Behind a shallow spill tray, a hinged safety flap continues the deck, and this part must keep liquid from running down the seam between them. The tray is 155 mm wide inside and 2 mm deep; the flap is 158 wide. The seam is 2.2 mm across and opens to 2.9 at the rim when the flap tips by 4.3° about a pivot 7.5 mm below the tray's floor. Over most of the width the seam lies between two thin edges, open beneath: the tray's floor is 2 mm thick, and the flap's front reaches 2.3 mm below the floor's surface. Two springs hold the flap up with only 190 N mm, and a light touch must still tip it. Expect water and buffer. 200 a year are needed.

The seal must fill a seam that changes width, yet hardly push. Extra-soft, closed-cell silicone foam does both. It is cut from 3 mm sheet and stuck to the flap's front by its adhesive back.

In the 2.2 mm seam the foam is squeezed by 27 %. When the flap tips and the rim opens to 2.9, it still touches. Its push acts above the pivot and so works against the springs: only some 350 of the foam's 640 mm² lie between the two edges, mostly a band 2 mm high and 6.5 above the pivot. At 15 kPa that is about 5 N, and takes about 33 of the springs' 190 N mm. A firmer rubber could let the flap sag.

The outline follows the tray's section. A strip 4 mm high lies below the tray's floor, and at each end a 1.5 mm wide upstand climbs the 2 mm to the rim. So the tray stays closed right up to its edge.

The part in CadQuery (millimetres):

```python
"""Flap seal, drawn flat: x runs across the tray, y is the height from under the machine's feet (tray's floor 152.5, rim 154.5), and z = 0 is the adhesive back."""

import cadquery as cq

DECK_Z = 154.5
RECESS_W = 155
INSERT_Z = 152.5
SLOT_X = 83.5
SLOT_W = 9
FLAP_W = 2 * SLOT_X - SLOT_W
FLAP_SEAL_T = 3
FLAP_SEAL_Z = 148.5

trough = (
    cq.Workplane("XY", origin=(0, INSERT_Z, 0))
    .box(RECESS_W, DECK_Z - INSERT_Z, FLAP_SEAL_T, centered=(True, False, False))
    .edges("|Z and <Y")
    .fillet(0.5)
)

seal = (
    cq.Workplane("XY", origin=(0, FLAP_SEAL_Z, 0))
    .box(FLAP_W, DECK_Z - FLAP_SEAL_Z, FLAP_SEAL_T, centered=(True, False, False))
    .cut(trough)
)

result = seal
```
